This is the lid over the electronics of a 200 g racing quadcopter. Take the craft's centre as origin, x right, y aft, in mm.

It lies on four posts with M2 threads at (±9, −20.5) and (±10, 25). An action camera's mount is bolted on at those front posts and at (±10, −10), also M2; the camera loads it with up to 3 N, down, forward or aft, at a point 30 above the lid. Two camera cheeks stand under the lid at x = ±8. Their tabs, 2 thick, come up from y = −27.5 to −24.5 and must have no play lengthwise. Between them a lens 9 across swings up through the lid's plane, ahead of y = −21.5. One antenna lead drops through near (0, 16 to 20). Another comes down just behind the lid, near (−2, 31), and runs forward below it past (−6, 24).

Keep it light, cheap and easy to replace. Yearly need: 4,000.

A lid that carries 3 N can be thin. I rout it from 1.5 mm phenolic laminate, which is cheap and lets radio through.

The front is forked, 9.6 mm wide inside, so the 9 mm lens passes. The rear has a notch that widens aft, for the antenna leads. The sides are waisted to 14.6 mm where nothing is fixed, to save mass. Beside the 7.2 mm round hole in the middle, at least 8.0 mm of width is left in all. The worst load is 3 N forward or aft, 30 mm above the lid, a moment of 90 N·mm. Even if all of it passed through the waist, the stress would be 90/(8.0 × 1.5²/6) = 30 MPa, well within this laminate's strength.

The cheek slots are 2.98 mm long for the 3 mm tabs, a light press, and 2.1 mm wide, so the cheeks' sheet needn't be machined to thickness, but it may be 2.1 mm thick at most. Laminate sold as 2 mm can be thicker, so it must be measured before the cheeks are cut. Their corners are relieved so that the ends stay flat. The screw holes are 2.2 mm.

The part in CadQuery (millimetres):

```python
"""Top plate."""

import cadquery as cq

M2_CLEAR = 2.2
INSIDE_R, RELIEF_R = 0.8, 0.55  # smallest inside corner of the routed plates, and the reliefs in their tab slots
TOP_T = 1.5
CHEEK_T = 2
FRONT_POST, REAR_POST, MOUNT_BOLT = (9, -20.5), (10, 25), (10, -10)
TOP = [(4.8, -21.5, 1.5), (4.8, -30.2, 1), (11.4, -30.2, 1.5), (13.4, -7, 3), (7.3, -3, 4), (7.3, 3, 4), (13.6, 9, 2),
       (12.4, 28, 2.6), (7.8, 28, 1.5), (4.6, 11, INSIDE_R), (2, 13, 4)]
TOP_HOLE_Y, TOP_HOLE_D = 3.5, 7.2
SPARE_HOLES, SPARE_D = [(10, 10.5), (6, -5)], 2
CAMERA_W = 14
CHEEK_X = CAMERA_W / 2 + CHEEK_T / 2
CHEEK_BACK = -24.5
HEAD_TAB = 3
TAB_TIGHT = 0.02
TAB_PLAY = 0.1  # the slots are so much wider than the sheet, whose thickness isn't machined


def both(*points):
    """Each point and its mirror image on the left side."""
    return [(side * x, y) for x, y in points for side in (1, -1)]


def outline(corners, thickness):
    """A plate from its corners (x, y, radius)."""
    body = cq.Workplane("XY").polyline([c[:2] for c in corners]).close().extrude(thickness)
    for x, y, radius in corners:
        if radius:
            corner = cq.selectors.NearestToPointSelector((x, y, thickness / 2))
            body = body.edges("|Z").edges(corner).fillet(radius)
    return body


def symmetric(half, thickness):
    return outline(half + [(-x, y, r) for x, y, r in reversed(half)], thickness)


def relieved_slot(length):
    """The slot that a cheek's tab is pressed into; its ends are flat, and its flanks are relieved for the cutter."""
    x, y = (CHEEK_T + TAB_PLAY) / 2, (length - TAB_TIGHT) / 2
    return (
        cq.Workplane("XY")
        .moveTo(-x, -y)
        .lineTo(x, -y)
        .threePointArc((x + RELIEF_R, -y + RELIEF_R), (x, -y + 2 * RELIEF_R))
        .lineTo(x, y - 2 * RELIEF_R)
        .threePointArc((x + RELIEF_R, y - RELIEF_R), (x, y))
        .lineTo(-x, y)
        .threePointArc((-x - RELIEF_R, y - RELIEF_R), (-x, y - 2 * RELIEF_R))
        .lineTo(-x, -y + 2 * RELIEF_R)
        .threePointArc((-x - RELIEF_R, -y + RELIEF_R), (-x, -y))
        .close()
        .extrude(TOP_T)
    )


POSTS = both(FRONT_POST, REAR_POST)

plate = symmetric(TOP, TOP_T)
for x, y in both((CHEEK_X, CHEEK_BACK - HEAD_TAB / 2)):
    plate = plate.cut(relieved_slot(HEAD_TAB).translate((x, y, 0)))

result = (
    plate.faces(">Z")
    .workplane(origin=(0, 0, 0))
    .pushPoints(POSTS + both(MOUNT_BOLT))
    .hole(M2_CLEAR)
    .pushPoints(both(*SPARE_HOLES))
    .hole(SPARE_D)
    .pushPoints([(0, TOP_HOLE_Y)])
    .hole(TOP_HOLE_D)
)
```
